Inside the tail and wings of a drone, a link joins the arm of a servo to the horn of a control surface; there are five in each aircraft and 150 a year. The two shafts are parallel and 65 mm apart, the arm's eye is 5.5 mm and the horn's 8 mm from its shaft, both on the same side, and both eyes are 2.55 mm across; from a common near face the arm is 2.5 mm thick and the horn 5 mm, each with room behind it for a 0.3 mm push-on ring, and the servo's case begins 8.5 mm behind that face, with a boss 9 mm across round its shaft that begins at 6.5 mm. The servo gives 0.8 N m at its peak and turns up to 38 degrees each way, where the link's line passes 4.17 mm from its shaft, so the link carries up to 192 N, pushing and pulling, with little slack, from -40 to +40 C.

A bent wire is both the rod and its two pivots, so there are no clevises to work loose and nothing to adjust. It is a flat U of 2.5 mm wire with its legs 65.05 mm apart: the square root of 65² + 2.5², since the eyes sit at different radii.

The rod has to run beside the plates, not through them. Its line lies 7.7 mm from the middle of the horn, so 192 N makes 1,478 N mm of bending. On 2.5 mm wire that is about 960 MPa, which soft stainless would not survive. Hence spring-hard stainless 301, which also does not rust inside a closed wing.

The bends have a 5 mm radius, two wire diameters. The horn's leg reaches 12 mm from the rod's line. That leaves the curve just outside the near face and 1.8 mm of leg beyond the horn for the ring. The ends are chamfered 0.3 mm, so the rings start easily.

The arm's leg is shorter, 10 mm from the rod's line. At 12 mm it would end 6.8 mm behind the near face, 0.3 mm past the front of the servo's boss, and its side is 4.25 mm from the shaft where the boss reaches 4.5 mm, so it would rub on the boss's edge. At 10 mm there are 2.3 mm beyond the arm for the ring, and 1.7 mm to the boss. A rod put in the wrong way round shows at once: in the horn the short leg ends 0.2 mm inside the far face, and no ring goes on.

CAD program (build123d, mm):

```python
"""Pushrod. The rod's line is at x = 0 and the near face of horn and arm at x = 5.2; the horn's leg is at y = 0, the arm's at y = -65.05."""

import math
from build123d import *

LEAD_IN = 0.3
HORN_R = 8
ROD_D = 2.5
ROD_L = 65
ROD_BEND = 5
ROD_LEG = 12  # the horn's leg, from the rod's line
ARM_LEG = 10  # the arm's, which stops short of the servo's boss
ARM_R = 5.5
PUSHROD_L = math.hypot(ROD_L, HORN_R - ARM_R)

with BuildPart() as rod:
    with BuildLine():
        FilletPolyline((ROD_LEG, 0), (0, 0), (0, -PUSHROD_L), (ARM_LEG, -PUSHROD_L), radius=ROD_BEND)
    with BuildSketch(Plane.YZ.offset(ROD_LEG)):
        Circle(ROD_D / 2)
    sweep()
    chamfer([edge for end in rod.faces().filter_by(GeomType.PLANE) for edge in end.edges()], LEAD_IN)

result = rod.part
```
